This part joins a motor shaft to the wave generator of a strain wave gear and sets the generator's depth. Measure from the face of the motor's front bearing towards the gear.

The bearing's inner ring is 12.9 mm outside. The shaft is 9.98 mm in diameter, ends at 21, and has a 3 mm cross hole at 18. The generator lies between 6 and 13, with a 14 mm bore and three M3 threads on a 22 circle, open towards the shaft's end. For the first millimetre a fixed bore of 16.5 surrounds everything. Screw heads in the gear cup begin at 24.

The motor gives 0.6 N m lasting and 1.2 at the peak, at up to 3,000 rpm, in grease. The gear's thrust must end in the bearing. Forty are needed a year.

The hub is a sleeve with one flange, turned from stainless 303 and reamed to 10 mm for the shaft. Its nose is 12.5 mm across. It therefore rests on the bearing's inner ring alone, clears the fixed bore by 2 mm all round, and passes thrust towards the motor straight into the bearing; thrust the other way goes through the cross pin and the shaft.

The generator slides over a 13.98 mm seat and stops against a 28 mm flange, 2 mm thick, at 13 mm from the bearing. Three screws hold it from the shaft's end.

Behind the flange the sleeve runs on to 21 mm, level with the shaft, and a 3 mm pin crosses both. At 1.2 N m the pin pushes with 1.2 / 0.010 = 120 N on each side. On a wall of 2 mm that is 20 MPa. The cross hole and the screw holes are drilled in a jig.

CAD program (CadQuery, mm):

```python
"""Generator hub. The bearing's face is at z = 41.5, and the gear lies towards lower z."""

import cadquery as cq

CLEAR = {2.5: 2.9, 3: 3.4, 4: 4.5, 5: 5.5}
GEAR_TOP = 36
SHAFT_D = 10
SHAFT_FOOT = 20.5
FRONT_BEARING_Z = 41.5
HUB_D, HUB_SEAT, HUB_CIRCLE, CROSS_PIN_Z = 14, 28.5, 22, 23.5
PIN_PLAY = 0.02


def turned(*profile):
    """Revolves a profile of (diameter, z) about Z."""
    return (
        cq.Workplane("XZ")
        .polyline([(d / 2, z) for d, z in profile])
        .close()
        .revolve(360, (0, 0, 0), (0, 1, 0))
    )


part = turned(
    (SHAFT_D, SHAFT_FOOT), (HUB_D, SHAFT_FOOT), (HUB_D, HUB_SEAT - 2), (28, HUB_SEAT - 2), (28, HUB_SEAT), (HUB_D - PIN_PLAY, HUB_SEAT),
    (HUB_D - PIN_PLAY, GEAR_TOP), (12.5, GEAR_TOP + 1), (12.5, FRONT_BEARING_Z), (SHAFT_D, FRONT_BEARING_Z),
)
screw_holes = (
    cq.Workplane("XY", origin=(0, 0, HUB_SEAT - 2))
    .polarArray(HUB_CIRCLE / 2, 0, 360, 3)
    .circle(CLEAR[3] / 2)
    .extrude(2)
)
cross_pin = cq.Workplane("XZ").center(0, CROSS_PIN_Z).circle(3 / 2).extrude(HUB_D, both=True)

result = part.cut(screw_holes).cut(cross_pin)
```
